- Job: closes the top of a curved, hollow tail on a cardboard dragon.
- It rests on two upright side strips, each 0.7 mm thick. Seen square to the tail's middle plane, their visible faces follow these lines (x, y in mm, tip near y = 0):
  - inner: (165, 198), (229, 191) R83, (321, 124) R68, (271, 29) R70, (232, 1);
  - outer: (165, 231), (249, 215) R100, (339, 138) R79, (309, 30) R76, (234, -1).
- The strips' top edges lie in a plane that climbs from the middle plane by 7 degrees toward the root.
- The root meets a flat wall. In the sloping plane, the wall crosses the inner line at x = 182 and the outer line at x = 184.
- Load: a finger's touch of 2 N between the strips, which are at most 32 mm apart.
- Smooth outside, indoors. One a year.

The strips' edges lie in one plane, so the cover can stay flat: one laser cut of 0.7 mm card, with no forming.

A 2 N touch at the root, where the span is 32 mm, gives 2 x 32 / 4 = 16 N mm. Over a 32 mm width the section is 32 x 0.7² / 6 = 2.6 mm³, so the stress is about 6 MPa, which card of this kind stands.

The cover laps over both strips and ends flush with their visible faces to within 0.3 mm, which gives the glue at least 0.4 mm of each strip's 0.7 mm edge. Its outline can't be copied straight from the plan. The cover slopes by 7 degrees, so lengths along y are divided by cos 7°. At the root this adds 1.7 mm; without it the cover would run off the strips' curves. The bends keep the plan's radii, so at the sharpest one the cover stops 0.3 mm short of the inner face and overhangs the outer one by 0.2 mm.

The root is cut along the wall's slanting line, with 0.1 mm left for glue. The tip ends about 3 mm wide.

CAD program (build123d, mm):

```python
"""Tail top."""

from math import cos, radians, tan
from build123d import *

BOARD = 4
LINER = 0.4
PEELED = 0.7
BASE_T = 2 * BOARD - LINER
CARTON_L = 170
CARTON_FOOT, LEAN = (3, 49), 10
GLUE_LINE = 0.1
TAIL_TIP_Y, TAIL_RISE, TAIL_TAPER, TAIL_TIP_H = -206, 14, 7, 5
TAIL_INNER = [(165, 198), (229, 191, 83), (321, 124, 68), (271, 29, 70), (232, 1)]
TAIL_OUTER = [(165, 231), (249, 215, 100), (339, 138, 79), (309, 30, 76), (234, -1)]


def course(corners, closed=False):
    """Lines from corner to corner, in order; an arc rounds off each corner that has a radius."""
    points, spans = [Vector(*c[:2]) for c in corners], []
    for k, (corner, p) in enumerate(zip(corners, points)):
        if len(corner) < 3 or not closed and k in (0, len(points) - 1):
            spans.append((p, None, p))
            continue
        a, b = (p - points[k - 1]).normalized(), (points[(k + 1) % len(points)] - p).normalized()
        half = radians(a.get_angle(b)) / 2
        run, rise = corner[2] * tan(half), corner[2] * (1 / cos(half) - 1)
        spans.append((p - a * run, p + (b - a).normalized() * rise, p + b * run))
    edges = []
    for k, (start, middle, end) in enumerate(spans):
        if middle is not None:
            edges.append(Edge.make_three_point_arc(start, middle, end))
        if closed or k < len(spans) - 1:
            edges.append(Edge.make_line(end, spans[(k + 1) % len(spans)][0]))
    return edges


def between(one, other):
    return Face(Wire([*one, Edge.make_line(one[-1] @ 1, other[-1] @ 1), *other[::-1], Edge.make_line(other[0] @ 0, one[0] @ 0)]))


CARTON = Pos(CARTON_FOOT[0], 0, CARTON_FOOT[1]) * Rot(0, LEAN, 0)
TAIL = Pos(0, TAIL_TIP_Y, BASE_T + TAIL_TIP_H / 2 + PEELED + LINER) * Rot(TAIL_RISE, 0, 0)
TAIL_TOP, TAIL_BOTTOM = (Pos(0, 0, s * TAIL_TIP_H / 2) * Rot(s * TAIL_TAPER, 0, 0) for s in (1, -1))
RUMP = TAIL.inverse() * CARTON * Pos(CARTON_L, 0, 0) * Rot(0, 90, 0)


def tail_plan(stretched=1):
    return between(*(course([(c[0], c[1] * stretched, *c[2:]) for c in side]) for side in (TAIL_INNER, TAIL_OUTER)))


face = TAIL_TOP
lift = 0

with BuildPart() as part:
    extrude(tail_plan(1 / cos(radians(TAIL_TAPER))), PEELED, dir=(0, 0, 1))
    split(bisect_by=Plane((face * Pos(0, 0, lift)).inverse() * RUMP).offset(GLUE_LINE), keep=Keep.TOP)

result = part.part
```
